This connector joins each end of a bracelet chain to its clasp: two per bracelet, 4,000 a year.

At the chain end it hangs in an eye of 1 mm round wire with an opening 2.1 mm wide. At the clasp end it goes round a 2.8 mm tube and should slide there with at least 0.5 mm of play in diameter. Collars of 4.2 mm on that tube must hold it captive. The wearer also hooks it in through a gate that narrows to 2.2 mm.

A 35 N snag must not part it. The chain end is soldered hot, so count on annealed metal. It lies on the skin, gets wet every day, and has to pass for polished silver at a fraction of the price, without nickel.

Two closed loops in one plane do the job, curled from a single flat brass C260 wire. The wire crosses at the waist, where both ends are hard soldered. Silver plating gives the colour.

Each loop is 5 mm outside with a 3.4 mm hole. That leaves 0.6 mm of play on the tube and is 0.8 mm too small for a collar.

The wire is 1.5 mm wide with round edges, so it passes the 2.2 mm gate and the 2.1 mm eye. Its thickness carries the load. At 0.8 mm, and taking annealed brass at about 130 MPa, a loop goes oval near 49 N; at 0.5 mm it would do so near 19 N. Its skin yields from about 25 N, so a hard snag leaves a slight set.

The loop centres are 4.6 mm apart. The loops overlap by 0.4 mm there, which gives the solder a solid waist.

CAD program (OpenSCAD, mm):

```openscad
// Figure eight.

$fn = 96;

loop_d = 5;
loop_w = 1.5;
loop_wall = 0.8;
loop_pitch = 4.6;

module loop() {
    rotate_extrude()
        translate([(loop_d - loop_wall) / 2, 0])
            hull()
                for (y = [-1, 1] * (loop_w - loop_wall) / 2)
                    translate([0, y])
                        circle(d = loop_wall, $fn = 32);
}

// One wire runs through the waist, and both its ends are hard soldered there
module eight() {
    union() {
        translate([-loop_pitch / 2, 0, 0]) loop();
        translate([loop_pitch / 2, 0, 0]) loop();
    }
}

eight();
```
